- Fixed wall for a machine cabinet; one of the three on each machine separates resin tanks from electrics. 120 a year.
- Opening in the frame: 640 mm wide, 1,100 mm high, between 40 mm deep profiles.
- The two uprights have an 8 mm T-slot facing into the opening, 20 mm behind the outer face, along their whole height.
- The outside must lie flush with the frame and show no fasteners. Fitting is from inside.
- Frames vary by a millimetre or so in width.
- It carries only its own weight and the odd knock, but must not drum or feel flimsy.
- Indoors, wiped down, with occasional resin splashes.

A flat sheet this large would flop, so I fold all four edges back 30 mm. With those returns, 1.5 mm DC01 is stiff enough, and the panel weighs about 9 kg. It is laser cut, folded on the brake and powder coated, so it needs no tooling of its own.

The returns stiffen only the edges. Left plain, the middle would resonate from about 12 Hz up, and the panel would drum. So a self-adhesive, foil-faced butyl damping sheet, 400 x 700 mm and 2 mm thick, goes on the middle of the inside after coating. It covers 40% of the face, where the steel swings most, and adds about 1 kg, which makes 10 kg in all.

The returns also hide the fastening. Each side has two 7 mm holes, 20 mm behind the face and 90 mm from the opening's top and bottom, for M6 screws from inside into the uprights' slots. An M6 button head still has almost 5 mm of return behind it.

The panel is 638 mm wide and 1,097 mm high. One side bears on its upright, and washers picked to suit fill the 2 mm at the other, so a frame that is slightly off doesn't bow the sheet.

With plain screws and nuts nothing would earth the panel, because its coating and the anodised uprights insulate it, and one of the three is a wall of the electrics. So one screw of each panel, on the side that bears, has a toothed washer under its head and an earthing slot nut, which cut through to the steel and to the earthed frame.

The model, in CadQuery:

```python
"""Upper side panel."""

import math

import cadquery as cq

CELL = 40
HALF = CELL / 2
UPPER_H = 1100
SIDE = 640  # opening
SHEET, DOOR_GAP = 1.5, 3
PANEL_RETURN, PANEL_SCREW_IN, PANEL_HOLE = 30, 90, 7
PANEL_PLAY = 2


def return_section(base, edge, depth, t):
    """A bend of inner radius t and its return, for a face whose outside is at v = 0 and whose edge is at u = edge."""
    u, v = edge - 2 * t, -2 * t
    s = math.sqrt(0.5)
    return (
        cq.Workplane(base)
        .moveTo(u, 0)
        .threePointArc((u + 2 * t * s, v + 2 * t * s), (edge, v))
        .lineTo(edge, -depth)
        .lineTo(edge - t, -depth)
        .lineTo(edge - t, v)
        .threePointArc((u + t * s, v + t * s), (u, -t))
        .close()
    )


def tray(w, h, depth, t):
    """A sheet with four returns; its outside is z = 0 and faces +z."""
    sheet = cq.Workplane("XY").rect(w - 4 * t, h - 4 * t).extrude(-t)
    for base, across, along in (("XZ", w, h), ("YZ", h, w)):
        side = return_section(base, across / 2, depth, t).extrude(along / 2 - 2 * t, both=True)
        sheet = sheet.union(side).union(side.rotate((0, 0, 0), (0, 0, 1), 180))
    return sheet


# A panel bears on the frame with one side return, and on washers with the other
w, h = SIDE - PANEL_PLAY, UPPER_H - DOOR_GAP
reach = (h + DOOR_GAP) / 2 - PANEL_SCREW_IN

panel_screws = (
    cq.Workplane("YZ")
    .pushPoints([(-reach, -HALF), (reach, -HALF)])
    .circle(PANEL_HOLE / 2)
    .extrude(w, both=True)
)

# After coating, a damping sheet of 400 x 700 x 2 is stuck to the middle of the inside. One screw earths the panel
result = tray(w, h, PANEL_RETURN, SHEET).cut(panel_screws)
```
